End stop for the carriage of a linear axis, two at each end of travel, working as a pair.
- Seat: a flat metal face at least 14 mm wide with one M3 thread, 5 mm deep. At the drive end an open M4 thread also breaks the face, 5 mm from the M3's axis. The screw is a pan head, 5.6 across and 2.4 high, put in from the carriage's side.
- The carriage's flat end face comes straight at it, but doesn't cover all of a stop 12 mm across. At the drive end it reaches from 5 mm below the M3's axis to 8 mm above, and only to 3 mm above from 1 mm outward of the axis. At the far end it reaches 3 mm above the axis, and a gap 1 mm wide round the ball nut's flange crosses it below the axis. M5 screw heads stand 5 mm out of it there, 6.3 mm from the axis. A limit switch trips when that face is 23.5 mm from the seat; the stop must not be touched before that.
- The motor can push the pair with 1,075 N; a runaway leaves the pair at least 16 J to take.
- The stop must yield at least 8 mm before the carriage reaches any metal.
- Dry air, 10 to 40 °C.
- 4,000 a year.

Yielding by 8 mm again and again asks for an elastomer, and 4,000 a year pays for a simple mould, so this is moulded TPU.

It is a stub 12 mm across and 15 long, which leaves 8.5 mm between the switch point and first touch. The screw sits at the bottom of a 6.2 mm bore, on a floor 4 mm thick. The carriage can therefore crush it by 15 − 4 − 2.4 = 8.6 mm before it meets the screw head. An M3 × 8 screw then has 4 mm in the seat's thread.

The stub has about 65 mm² at its thin end, of which the carriage's face covers some 57 mm² at the drive end and 43 mm² at the far end. At full motor push each stub carries 540 N, which makes some 9 MPa and 13 MPa. How far it gives there depends on the grade's hardness and is to be tested. Wholly covered, a pair takes an estimated 9 to 18 J. Reduced with the covered area, that is 8 to 16 J at the drive end, so the 16 J of a runaway isn't assured there, and 6 to 12 J at the far end, which misses it by at least 4 J.

The miss at the far end comes from where the seat has its M3 threads, so the seat's designer is asked to move them 10 mm outward and 3 mm down. The seat is still 14 mm wide there, and the stub fits it unchanged. The carriage's face then covers all 65 mm², which brings the 13 MPa down to some 8 MPa and gives the pair its full 9 to 18 J. The lower end of that is still short of 16 J, so the far end isn't assured either. A pair in the chosen grade must then take 16 J in a test at each end. If it doesn't, the axis must run slower, until a runaway leaves no more than the pair takes.

The outside has 1.5° of draft and the bore half that, so the stub leaves cavity and core foot first. The free rim is rounded by 0.8 mm.

The model, in CadQuery:

```python
"""Bumper."""

import cadquery as cq

CLEAR = {3: 3.4, 4: 4.5, 5: 5.5, 6: 6.6}
BUMPER_D = 12
BUMPER_L = 15
BUMPER_FLOOR = 4
BUMPER_SINK_D = 6.2
DRAFT = 1.5

bumper = (
    cq.Workplane("XY")
    .circle(BUMPER_D / 2)
    .extrude(BUMPER_L, taper=DRAFT)
    .faces(">Z")
    .edges()
    .fillet(0.8)
    .copyWorkplane(cq.Workplane("XY", origin=(0, 0, BUMPER_FLOOR)))
    .circle(BUMPER_SINK_D / 2)
    .cutBlind(BUMPER_L, taper=-DRAFT / 2)
    .copyWorkplane(cq.Workplane("XY"))
    .circle(CLEAR[3] / 2)
    .cutThruAll()
)

result = bumper
```
